People shut a coolant hose with this handle, which turns a ball valve by exactly 90 degrees. Datum is the spindle's axis. The spindle's end is 9.94 mm round with flats 7 mm apart, which lie across the hose when the valve is open, and an M4 screw with a 12 mm washer clamps the handle on it. A fixed 6 mm pin stands 14 mm from the axis, towards the valve's flange on the supply pipe, and rises 3.6 mm past the handle's underside. It has to end the travel both ways. Open, the handle points back along the hose, directly away from the pin. It shuts anticlockwise, seen from the screw's side, and a vent hole in the ball then faces the hose, so that the shut hose can be bled. Shut, the ball's seats overlap its bore by almost 8 degrees. Allow 7 N·m to turn the ball, with less than 100 N at the hand and no more than 100 mm of reach. Indoor use, occasional splashes of glycol, 4,000 pieces a year.

At 7 N·m and 100 N the hand must be at least 70 mm out. The arm is 88 mm long, so a hand at 80 mm needs 88 N.

A flat plate can do everything here, so I laser cut the lever from 4 mm stainless 304. The arm is 16 mm wide. With 100 N at its end it bends to about 41 MPa where it leaves the hub, 70 mm away.

The stops are part of the outline. One quarter of the hub is cut away, and the two edges of this notch lie 3.73 mm off the spindle's axis, which is the pin's radius and 0.73 mm for play. The pin touches one edge at each end of the travel. A 10 mm radius core stays round the spindle and clears the pin by 1 mm. At full hand force the pin pushes back with 100 × 88 / 14 = 630 N, and the hub is 44 mm wide to back up the edges.

The plate also fits upside down. It then shuts clockwise, the ball's vent hole faces the live supply pipe, and the shut hose can't be bled. So the laser engraves "TOP" on the upper face, in letters 5 mm high, which must face the fitter when the screw goes in.

The hole copies the spindle's end with 0.25 mm of play on the flats. They are 7 mm long, so the handle can turn 0.125 / 3.5 = 0.036 rad, or 2 degrees, either way before it takes the spindle along. The spindle's tongue, 5 mm thick and 12.5 mm long, sits in a 5.2 mm slot in the ball and adds 0.1 / 6.25 = 0.016 rad, or 1 degree. With the notch's edges only 3 mm off the axis, the ball would stop 3 degrees short at both ends and turn 84 degrees, not exactly 90. It would still shut the hose, because the seats overlap its bore by almost 8 degrees, but the need is 90. Both edges therefore lie 14 × 0.052 = 0.73 mm further back. The handle turns 96 degrees from stop to stop, the spindle 92 and the ball 90, so at either stop the handle stands 3 degrees past the ball.

The model, in CadQuery:

```python
"""Lever. The arm lies along -y; the two edges of the hub's notch meet the stop pin."""

import cadquery as cq

SPINDLE_D = 10
SPINDLE_FLATS = 7
LEVER_T, LEVER_L, LEVER_W, HUB_W, HUB_H, HUB_CORE = 4, 88, 16, 36, 44, 10
STOP_D = 6
STOP_PLAY = 0.73  # at the pin, the handle runs so far ahead of the ball

# "TOP", engraved on the upper face; strokes as x, y, width, height
MARK_Y, MARK_DEPTH = -50, 0.1
MARK = [
    (-4, 2.2, 3, 0.6), (-4, 0, 0.6, 5),
    (-1.2, 0, 0.6, 5), (1.2, 0, 0.6, 5), (0, 2.2, 3, 0.6), (0, -2.2, 3, 0.6),
    (2.8, 0, 0.6, 5), (5.2, 1, 0.6, 3), (4, 2.2, 3, 0.6), (4, -0.2, 3, 0.6),
]

hub = cq.Workplane("XY").rect(HUB_H, HUB_W).extrude(LEVER_T).edges("|Z").fillet(3)
notch = (
    cq.Workplane("XY")
    .moveTo(-STOP_D / 2 - STOP_PLAY, -STOP_D / 2 - STOP_PLAY)
    .rect(HUB_H, HUB_H, centered=False)
    .extrude(LEVER_T)
)
core = cq.Workplane("XY").circle(HUB_CORE).extrude(LEVER_T)
arm = (
    cq.Workplane("XY")
    .center(0, -LEVER_L / 2)
    .rect(LEVER_W, LEVER_L)
    .extrude(LEVER_T)
    .edges("|Z")
    .fillet(4)
)
spindle = (
    cq.Workplane("XY")
    .circle(SPINDLE_D / 2 + 0.1)
    .extrude(LEVER_T)
    .intersect(cq.Workplane("XY").rect(HUB_W, SPINDLE_FLATS + 0.25).extrude(LEVER_T))
)

lever = hub.cut(notch).union(core).union(arm).cut(spindle)
for x, y, width, height in MARK:
    stroke = cq.Workplane("XY", origin=(x, MARK_Y + y, LEVER_T - MARK_DEPTH))
    lever = lever.cut(stroke.rect(width, height).extrude(2 * MARK_DEPTH))

result = lever
```
